- Carries the wrist-bend drive through a robot's forearm, with a second shaft running inside it.
- Stations are from the elbow axis. A spur gear of 25 mm bore starts at 112 mm, and a mitre gear of 25 mm bore ends at 711.5. Both have 2 mm keyways.
- Bearings outside: 6805 at 198–205 mm, free to slide in its housing, and 6205 at 680.5–695.5, fixed. Behind the 6205 sits a seal race of 25 mm bore, 17 long.
- An oil seal for a 25 mm shaft runs at 191–196 mm.
- Inside: a seal and bearing of 19 mm outside diameter at 112–122, another such bearing at 705–711, and a rubber-mounted one for an 18 mm bore halfway.
- The forearm narrows to a 38 mm hole.
- 1.7 N m peak, 5000 rpm.
- 300 a year.

Speed matters more here than torque. I leave the middle at 28 mm outside and 18 inside. Over the 486 mm between bearings the bare tube would whirl at about 17,000 rpm. The inner shaft and the gears on the overhung rear end bring that down to about 13,000, still far above 5000. From key to key the tube winds up only 0.016° at the peak. It also leaves 5 mm all round in the forearm's narrow end.

It is made from drawn C45 tube, with each end turned and bored close to the collet. The ends step down to 25 mm, and the steps are the shoulders for the rear bearing and the seal race. Bearing seats are 25.01 mm for a light press. The gear seats are 24.98 mm, so the gears slide on.

Both ends are bored to 18.99 mm for the inner bearings. The key seats begin just past those pockets, where the wall is thicker. The oil seal's lip rubs at 6.5 m/s, so its land is induction hardened and plunge ground.

The part in CadQuery (millimetres):

```python
"""Drive tube."""

import cadquery as cq

BEARINGS = {"698": (8, 19, 6, 11.5), "6700": (10, 15, 4, 11.7), "6800": (10, 19, 5, 12.9), "63800": (10, 19, 7, 12.9), "6900": (10, 22, 6, 13.8), "6805": (25, 37, 7, 28.8),
            "6205": (25, 52, 15, 33.6), "6806": (30, 42, 7, 33.8), "6807": (35, 47, 7, 38.8), "6813": (65, 85, 10, 71.5)}  # bore, outside, width, top of the inner ring
lead_in = 0.5
edge_break = 0.3
bearing_fit = 0.005
HOUSING = {size: outside - 2 * bearing_fit for size, (_, outside, *_) in BEARINGS.items()}  # M7
shim_thick = 0.5
KEYS = {2: (1.2, 1.0), 5: (3.0, 2.3), 6: (3.5, 2.8)}  # DIN 6885 A: depth in the shaft and in the hub
key_size, key_length = 2, 8  # in the wrist; the thin hollow shafts take the same small key
forearm_length = 730
roll_face = 206
gear_stations = {"twist": 96, "bend": 112, "roll": 134}
neck_bearing = 34.5
bend_mitre_front, twist_mitre_back = 18.5, 18.5  # from the apex
twist_shoulder = twist_mitre_back + shim_thick  # a shim behind each mitre gear sets its mesh
drive_tube_d = 28
drive_tube_bore = 18
tube_journal = 25
journal = 10
slip = 0.02
tube_seat, tube_stub = tube_journal + 2 * bearing_fit, tube_journal - slip
SEAL_RACE = (tube_journal, 30, 17)  # a hardened ring behind the tube's front bearing
drive_tube_from, drive_tube_to = gear_stations["bend"], forearm_length - bend_mitre_front
SHAFT_SEAL = (journal, 19, 5)
oil_seal_low = roll_face - 15

tube_bearing_stations = (roll_face - 8, forearm_length - neck_bearing - BEARINGS["6205"][2])
shaft_rear_bearing, shaft_front_bearing = drive_tube_from + SHAFT_SEAL[2], forearm_length - twist_shoulder - BEARINGS["698"][2]
tube_keys = (drive_tube_from + 14, drive_tube_to - 11)
inner_seat = HOUSING["6800"] / 2
tube_shoulders = (tube_bearing_stations[0] + BEARINGS["6805"][2], tube_bearing_stations[1] - SEAL_RACE[2])


def shaft_end(end, way, *steps):
    """Seats (diameter, z of the shoulder) from a chamfered end inward."""
    points, z = [(steps[0][0] / 2 - lead_in, end)], end + way * lead_in
    for d, shoulder in steps:
        points += [(d / 2, z), (d / 2, shoulder)]
        z = shoulder
    return points


def tube_end(end, seat_from, shoulder, floor, way):
    """The outside and the inside of one end of the drive tube, each from the end inward."""
    return (shaft_end(end, way, (tube_stub, seat_from), (tube_seat, shoulder)),
            [(inner_seat + edge_break, end), (inner_seat, end + way * edge_break), (inner_seat, floor), (drive_tube_bore / 2, floor)])


TUBE_REAR = tube_end(drive_tube_from, oil_seal_low - 2, tube_shoulders[0], shaft_rear_bearing + BEARINGS["6800"][2], 1)
TUBE_FRONT = tube_end(drive_tube_to, forearm_length - neck_bearing, tube_shoulders[1], shaft_front_bearing, -1)
TUBE_MIDDLE = [(drive_tube_d / 2, shoulder) for shoulder in tube_shoulders]

tube = (
    cq.Workplane("XZ")
    .polyline(TUBE_REAR[0] + TUBE_MIDDLE + TUBE_FRONT[0][::-1] + TUBE_FRONT[1] + TUBE_REAR[1][::-1])
    .close()
    .revolve(360, (0, 0, 0), (0, 1, 0))
)

key_seats = (
    cq.Workplane("YZ", origin=(tube_journal / 2 - KEYS[key_size][0], 0, 0))
    .pushPoints([(0, station) for station in tube_keys])
    .slot2D(key_length, key_size, 90)
    .extrude(key_size)
)

result = tube.cut(key_seats)
```
